When a breaker pole interrupts up to 6 kA, the arc must leave the moving contact arm and be led up into a stack of splitter plates; this part is the arc's path on the rail side. It is joined to the front face of an 11 mm wide copper riser, of which only the top 4 mm are free. From that face and the riser's top edge, the open arm's tip is 3.8 mm forward and just below the edge, the plates stand at heights 13 to 28 with the last one's rear face 10.25 mm back, the fibre cheeks beside them end 11.05 mm back, and an insulating wall stands 12.15 mm back. Case pads leave 13.2 mm of width and a rib closes the room at height 28.6; it carries current only while the arc burns, taken as 10 ms, and 1.5 million are needed a year.

The arc needs an unbroken metal path from the arm's tip to the far side of the plates, so I bend one strip with two corners. It carries no current in normal use, so the resistance of steel does no harm. It is stamped from 1 mm DC01 and copper plated.

The foot lies on the riser's free 4 mm for brazing and faces the open arm's tip across 2.8 mm, a short jump for the arc. From there the strip climbs at about 30° under the plates, then stands upright behind them. The gap to the last plate is 0.85 mm, and the strip ends at height 25.5, beside most of the stack.

It is 13 mm wide, filling the room between the pads and backing the edges of the cheeks. The section is 13 mm². Even 6 kA for the full 10 ms would warm it by only 1.5e-7 x 6,000² x 0.01 / ((13e-6)² x 3.9e6) = about 82 K, apart from the spot where the arc stands.

The part in build123d (millimetres):

```python
"""Arc runner, in the pole's side view: x toward the rail, y upward, z across the pole from its middle.

The origin is not on the riser: the riser's front face lies at x = -14.2 and its top edge at y = 35.5.
"""

from build123d import *

PLATE_T = 1.2
BEND_R = 1
STRIP_W = 13
RISER = -13.6
RUNNER_T = 1
RUNNER_X = RISER - (PLATE_T + RUNNER_T) / 2
RUNNER = [(RUNNER_X, 31.5), (RUNNER_X, 39), (-2.6, 46.1), (-2.6, 61)]


def band(line, thickness):
    """An even band along a middle line, with round corners."""
    with BuildSketch() as sketch:
        with BuildLine():
            FilletPolyline(*line, radius=BEND_R + thickness / 2)
        trace(line_width=thickness)
    return sketch.sketch


line = RUNNER
thickness = RUNNER_T
width = STRIP_W

with BuildPart() as part:
    with BuildSketch():
        add(band(line, thickness))
    extrude(amount=width / 2, both=True)

result = part.part
```
